- Task: fix an upright steel pole, 30 mm across, to a podium's steel floor. The pole carries an exhibition robot.
- The floor has four M10 threads on a 90 mm circle round the pole's axis.
- Boards 18 mm thick lie on the same floor and must hide everything but the pole, so nothing else may stand higher than their top.
- The pole's end stands 5 mm above the floor and is welded in.
- A cable comes up through the floor into the pole.
- Bending from the pole: up to 376 N m, from any side.
- Quantity: one a year. Dry, indoors, out of sight.

Height is the scarce thing here. With 12 mm of plate, 6 mm remain under the boards' top for the upper weld. Ordinary bolt heads would stand out, so the four 11 mm holes have 90° countersinks of 21 mm. These take 5 mm of the thickness and leave 7 mm of straight hole.

A disc of 130 mm gives the far edge something to press on. Tipping about it, the two bolts on the other side pull with 376 / (2 x 0.097) = 1.9 kN each. The plate bends most between that edge and the pole, at about 64 MPa, so S235 has plenty in hand.

The outline and the 30.3 mm centre hole are laser-cut. The hole lets the pole and its cable through, and the pole's raised end leaves space for a lower weld bead. The bolt holes are narrower than the plate is thick, so they are drilled.

CAD program (FreeCAD, mm):

```python
"""Pole flange."""

import math
import FreeCAD as App
import Part
from FreeCAD import Vector

FLANGE_D, FLANGE_THICK, FLANGE_PCD, FLANGE_HOLE, FLANGE_SINK = 130, 12, 90, 11, 21  # four countersunk M10 bolts hold it down under the boards
SLEEVE_BORE = 30.3


def bolt_circle(r, angles):
    return [(r * math.cos(math.radians(a)), r * math.sin(math.radians(a))) for a in angles]


FLANGE_BOLTS = bolt_circle(FLANGE_PCD / 2, (45, 135, 225, 315))

flange = Part.makeCylinder(FLANGE_D / 2, FLANGE_THICK)
flange = flange.cut(Part.makeCylinder(SLEEVE_BORE / 2, FLANGE_THICK))

sink_depth = (FLANGE_SINK - FLANGE_HOLE) / 2  # 90 degree countersink
for x, y in FLANGE_BOLTS:
    hole = Part.makeCylinder(FLANGE_HOLE / 2, FLANGE_THICK, Vector(x, y, 0))
    sink = Part.makeCone(FLANGE_HOLE / 2, FLANGE_SINK / 2, sink_depth, Vector(x, y, FLANGE_THICK - sink_depth))
    flange = flange.cut(hole).cut(sink)

result = flange.removeSplitter()
Part.show(result)
```
